Two steel straps hold eight battery cells together in a row. The straps are earthed; the cells' aluminium cases may sit at up to 58 V, with only a thin film on them. Transport could rub that film through. Design the insulation for one long side of the row.

That side is 407 mm long and 116 mm high, made up of eight cell edges, each 50 mm wide with 1 mm between them. Measured from the cells' bottoms, the straps cross it at 18.5 to 34.5 mm and at 67.5 to 83.5 mm. An earthed metal shelf may lie behind them, up to 101 mm.

The straps' inner face is 0.5 mm from the cells. The insulation goes on before the straps, which are then slid over it. It must not feed a fire if a cell fails. Yearly quantity: 160,000, two to a row.

There is half a millimetre between cells and straps, so the insulation must be a film. I take flame-retardant polycarbonate, 0.25 mm thick. It is tough enough for a steel edge to slide over, and it leaves 0.25 mm for its adhesive and the strap's play.

One sheet covers all eight cells. Separate pieces would put joints under the straps, just where a strap's edge could catch and lift them. It is 407 mm long, like the row, and 114 mm high, so it also shields the cells from the shelf, which ends at 101 mm. It stops 1 mm short of the cells' tops and bottoms; a sheet that is laid on slightly askew then doesn't stand out past them.

The film has an adhesive back, which holds it while the straps are slid on. A steel-rule die cuts the outline, with corners rounded to 2 mm.

The model, in OpenSCAD:

```openscad
// Side sheet, drawn about its middle: the cells' bottoms lie at y = -58, and its adhesive face on z = 0.

$fn = 96;

CELLS = 8;
CELL_T = 50;
CELL_H = 116;
SEPARATOR_T = 1;
SIDE_SHEET_T = 0.25;
CELL_PITCH = CELL_T + SEPARATOR_T;
ROW_L = CELLS * CELL_PITCH - SEPARATOR_T;  // cells are graded so that a row is within 1 of this
SHEET_H = CELL_H - 2;
SHEET_R = 2;
length = ROW_L;
width = SHEET_H;
t = SIDE_SHEET_T;
r = SHEET_R;

linear_extrude(t)
    offset(r)
        square([length - 2 * r, width - 2 * r], center = true);
```
